We need 4,000 hollow output hubs a year for a slow worm gear motor. The hub carries the toothed rim and slides onto the customer's shaft. Positions are from its middle.

- Driven shaft: 28 mm, with an 8 mm key standing 3 mm out of it. The hollow output is 120 mm long.
- Bearings: two ball bearings, 50 mm bore, from 30 to 46 mm on each side.
- Seals: 50 mm lip seals, from 51 to 59 mm on each side. The bearings have to pass over their tracks.
- Rim: bronze, 130 mm outside and 26 mm wide, tooth roots at 54.9 mm radius. Bronze is expensive, so only the rim may be made of it.
- Load: 365 Nm in either direction at 5.8 rpm, plus 1.3 kN along the axis from the worm.
- It runs in oil, eight hours a day.

Torque enters this hub at the rim and leaves through a small key, so those two joints decide its shape.

**Material.** Ductile iron, sand-cast, then turned, broached and ground. It withstands having the bronze poured round it, and it bears the key: 365 Nm at 14 mm radius is 26 kN, and on two 40 mm lands with 3 mm of key that is 108 N/mm². This assumes a key through both lands.

**Rim joint.** A 92 mm disc, 14 mm thick, has twelve notches in its edge. The bronze fills them and wraps both faces, which holds it against the side force. Each notch takes about 700 N on 4.5 x 14 mm, or 11 N/mm².

**Bore.** Between the lands it widens to 36 mm. The keyway's floor is 17.3 mm from the axis, so the broach runs free between them.

**Outside.** The seal tracks are ground to 49.96 mm and the bearing seats to 50.01 mm, so the bearings slide over the tracks freely.

The model, in build123d:

```python
"""Wheel hub."""

from build123d import *

EDGE = 0.4
K5 = 0.01
TRACK = 0.04
KEYS = {14: (5, 3, 2.3), 16: (5, 3, 2.3), 19: (6, 3.5, 2.8), 28: (8, 4, 3.3)}  # DIN 6885, by shaft: width, depth in shaft and in hub
ON = (Align.CENTER, Align.CENTER, Align.MIN)
HUB_END = 60
HUB_BORE = 28
HUB_SHOULDER = 30
HUB_SEAT = 46
HUB_LAND = 40
DISC_R = 46
DISC_HALF = 7
DISC_BOSS = 16
DISC_NOTCHES = 12
NOTCH_R = 5.5


def outline(points):
    """A face through the points; a third number rounds that corner."""
    with BuildSketch() as flat:
        with BuildLine():
            Polyline([p[:2] for p in points], close=True)
        make_face()
        for x, y, radius in (p for p in points if len(p) == 3):
            fillet(flat.vertices().sort_by_distance((x, y, 0))[0], radius)
    return flat.sketch


def revolved(points, on=Plane.XY):
    """The solid of a section (r, z), turned about the plane's normal."""
    with BuildPart() as solid:
        with BuildSketch(Plane(on.origin, on.x_dir, -on.y_dir)):
            add(outline(points))
        revolve(axis=Axis(on.origin, on.z_dir))
    return solid.part


def steps(z, *rows, bore=False):
    """The profile (r, z) of diameters in a row, each (d, where it ends), with chamfers on the edges that stand out; a cone also has the d at its end."""
    along, out, points = EDGE if rows[-1][1] > z else -EDGE, -1 if bore else 1, []
    before = rows[0][0] - 2 * out
    for (d, end, *cone), after in zip(rows, [*(row[0] for row in rows[1:]), rows[-1][0] - 2]):
        last = cone[0] if cone else d
        points += [(d / 2 - out * EDGE, z), (d / 2, z + along)] if out * (d - before) > 4 * EDGE and not cone else [(d / 2, z)]
        points += [(d / 2, end - along), (d / 2 - EDGE, end)] if d - after > 4 * EDGE and not (bore or cone) else [(last / 2, end)]
        z, before = end, last
    return list(dict.fromkeys(points))


def within(profile, on=Plane.XY):
    """All between a profile and its axis: a shaft, or the room of a bore."""
    return revolved([(0, profile[0][1]), *profile, (0, profile[-1][1])], on)


def hub_keyway(d, z0, z1):
    wide, _, deep = KEYS[d]
    return Solid.make_box(d / 2 + deep, wide, z1 - z0, Plane((0, -wide / 2, z0)))


HUB_ROWS = [(48.2, HUB_END - 1.6, 50 - TRACK), (50 - TRACK, HUB_SEAT + 1), (50 + K5, HUB_SHOULDER), (56, 0)]  # each end, from outside
HUB_RELIEF = [(12, HUB_LAND - HUB_END - 2), (18, HUB_LAND - HUB_END + 4), (18, HUB_END - HUB_LAND - 4), (12, HUB_END - HUB_LAND + 2)]


def hub_disc():
    """One half of the disc, as cast; the bronze runs into its notches and round both its faces."""
    with BuildPart() as disc:
        add(within([(DISC_R, 0), (DISC_R - 0.3, DISC_HALF, 1.5), (30.5, DISC_HALF, 3), (30.3, DISC_BOSS)]))
        with PolarLocations(DISC_R + 1, DISC_NOTCHES, 180 / DISC_NOTCHES):
            Cone(NOTCH_R, NOTCH_R + 0.3, DISC_HALF, align=ON, mode=Mode.SUBTRACT)
    return disc.part


with BuildPart() as hub:
    add([hub_disc(), within(steps(HUB_END, *HUB_ROWS))])
    add(within(steps(HUB_END, (HUB_BORE, 0), bore=True)), mode=Mode.SUBTRACT)
    mirror(about=Plane.XY)
    add([within(HUB_RELIEF), hub_keyway(HUB_BORE, -HUB_END, HUB_END)], mode=Mode.SUBTRACT)

result = hub.part
```
